Fingers and stones must be kept from a robotic mower's blade, above and all round, by a guard that is also the hand wheel for cutting height: an eighth of a turn is 5 mm, at about 4 N m. It hangs on a flat face with a 59.4 mm spigot, 2.5 mm deep, and four M4 threads 37 mm from the axis at 0, 105, 180 and 270°. The blade's 360 mm tip circle runs 36 mm under that face. At the highest cut the face is level with the mower's floor, which has a 97.6 mm hole round the axis and below which five screw heads stand out 3.5 mm, 66 mm from the axis; a pointer on the floor starts at 191 mm, and the caster wheels swing to within 194 mm. Seen from above, the guard rises as it turns anticlockwise, and at the highest cut the pointer stands at 337.5° by the threads' angles. It works in wet grass, 2,000 a year.

A guard that is hit by stones and turned by hand should be tough and light, so it is a 3 mm polypropylene moulding with its sprue on the flat middle.

The rim's inside radius is 185.5 mm, about 5 mm outside the blade's tips. It ends 40 mm under the mounting face, 4 mm below the cut, so nothing that comes level from the side meets the blade. A finger hooked under the rim can still touch the tips, 4 mm up and about 5 mm in from the rim's inside, so the manual must say: switch the mower off, let the blade stop and wear gloves before turning the guard.

Twenty-four ribs outside the rim give the hand its grip and reach 191 mm, 3 mm short of the casters. At that radius 4 N m needs 21 N. Eight ticks in the rim grow longer toward the higher cuts and pass the pointer; the highest cut, a full turn above the lowest, shares its short tick.

The flat middle meets the floor and so ends the upward travel. Outside 54 mm radius the top steps down by 5.5 mm, which clears the screw heads. The uneven screw pattern lets the scale fit one way only.

The model, in FreeCAD:

```python
"""Shield."""

import math
import FreeCAD as App
import Part
from FreeCAD import Vector

CLEAR_42 = 4.6
BORE_DRAFT = 0.55
CUP_RISE = 36
DETENTS = 8
LEAF_ANGLES = (22.5, 157.5)
SHIELD_R, SHIELD_WALL, SHIELD_PILOT, SHIELD_BELOW, GRIPS, GRIP_H = 188.5, 3, 30, 4, 24, 2.5  # its rim reaches SHIELD_BELOW under the cut
SHIELD_SCREW_R = 37
SHIELD_SCREW_ANGLES = (0, 105, 180, 270)

ORIGIN, X_AXIS, Y_AXIS, Z_AXIS = Vector(0, 0, 0), Vector(1, 0, 0), Vector(0, 1, 0), Vector(0, 0, 1)


def outline(corners):
    """A face in the XZ plane inside corners (r, z, radius)."""
    points, ends = [Vector(c[0], 0, c[1]) for c in corners], []
    for k, corner in enumerate(corners):
        tip = points[k]
        radius = corner[2] if len(corner) > 2 else 0
        if not radius:
            ends.append((tip, None, tip))
            continue
        back = (points[k - 1] - tip).normalize()
        ahead = (points[(k + 1) % len(points)] - tip).normalize()
        half = back.getAngle(ahead) / 2
        reach = radius / math.tan(half)
        middle = tip + (back + ahead).normalize() * (radius / math.sin(half) - radius)
        ends.append((tip + back * reach, middle, tip + ahead * reach))
    edges = []
    for k, (start, middle, end) in enumerate(ends):
        edges.append(Part.LineSegment(ends[k - 1][2], start).toShape())
        if middle:
            edges.append(Part.Arc(start, middle, end).toShape())
    return Part.Face(Part.Wire(edges))


def turned(profile):
    """A solid of revolution about z from its corners (r, z, radius)."""
    return outline(profile).revolve(ORIGIN, Z_AXIS, 360)


def rib(start, end, thick, root, tip):
    """A drafted rib along x, so thick at its root."""
    draw = (tip - root) * math.tan(math.radians(BORE_DRAFT))
    wedge = Part.makeWedge(start, root, -thick / 2, -thick / 2 + draw, start + draw,
                           end, tip, thick / 2, thick / 2 - draw, end - draw)
    return wedge.rotated(ORIGIN, X_AXIS, 90)


def oblong(width, length, z, x):
    """A rectangular wire at height z, centred on (x, 0)."""
    corners = [Vector(x + sx * width / 2, sy * length / 2, z) for sx, sy in ((1, -1), (1, 1), (-1, 1), (-1, -1))]
    return Part.makePolygon(corners + corners[:1])


def polar(radius, angle):
    return radius * math.cos(math.radians(angle)), radius * math.sin(math.radians(angle))


CUP_TURN = LEAF_ANGLES[0] + 90  # the mount's turn in the mower at the middle cut, where the pointer lies at 270 degrees
SHIELD_SCREWS = [polar(SHIELD_SCREW_R, a) for a in SHIELD_SCREW_ANGLES]
SHIELD_RIM, SHIELD_SHOULDER = -CUP_RISE - SHIELD_BELOW, -18
SHIELD_TOP = [(SHIELD_PILOT + 0.2, 0), (54, 0, 3), (59, -5.5, 3), (168, -11, 20), (SHIELD_R - 0.6, SHIELD_SHOULDER, 6), (SHIELD_R, SHIELD_RIM)]  # r, z from the flat mounting face, z up


def make_shield():
    """Shuts the blade in from above and all round; the hand turns it by the ribs outside its rim, and a longer tick means a higher cut."""
    inner = SHIELD_R - SHIELD_WALL
    under = [(inner, SHIELD_RIM), (inner - 0.6, SHIELD_SHOULDER - 2.2, 3), (167.4, -14, 17), (57.6, -8.5, 6), (52.7, -SHIELD_WALL, 1), (SHIELD_PILOT + 0.2, -SHIELD_WALL)]

    # the grip's top falls outward by 50 degrees
    grip = rib(inner + 1, SHIELD_R + GRIP_H, 2.6, SHIELD_RIM, SHIELD_SHOULDER - 1)
    above = Part.makeBox(40, 40, 20, Vector(-20, -20, 0))
    above.Placement = App.Placement(Vector(SHIELD_R + GRIP_H, 0, SHIELD_SHOULDER - 8), App.Rotation(Y_AXIS, 50))
    grip = grip.cut(above)

    shield = turned((SHIELD_TOP + under)[::-1])
    shield = shield.fuse([grip.rotated(ORIGIN, Z_AXIS, 360 / GRIPS * k) for k in range(GRIPS)]).removeSplitter()

    cuts = []
    for k in range(DETENTS):
        z0, z1 = SHIELD_SHOULDER - 6 - 2 * k, SHIELD_SHOULDER + 2
        widen = 2 * (z1 - z0) * math.tan(math.radians(BORE_DRAFT))
        tick = Part.makeLoft([oblong(4, 1.2, z0, SHIELD_R + 1), oblong(4 + widen, 1.2 + widen, z1, SHIELD_R + 1)], True, True)
        cuts.append(tick.rotated(ORIGIN, Z_AXIS, 90 - CUP_TURN - 360 / DETENTS * k))
    for x, y in SHIELD_SCREWS:
        cuts.append(Part.makeCylinder(CLEAR_42 / 2, SHIELD_WALL + 2, Vector(x, y, -SHIELD_WALL - 1)))
    return shield.cut(cuts)


result = make_shield()
Part.show(result)
```
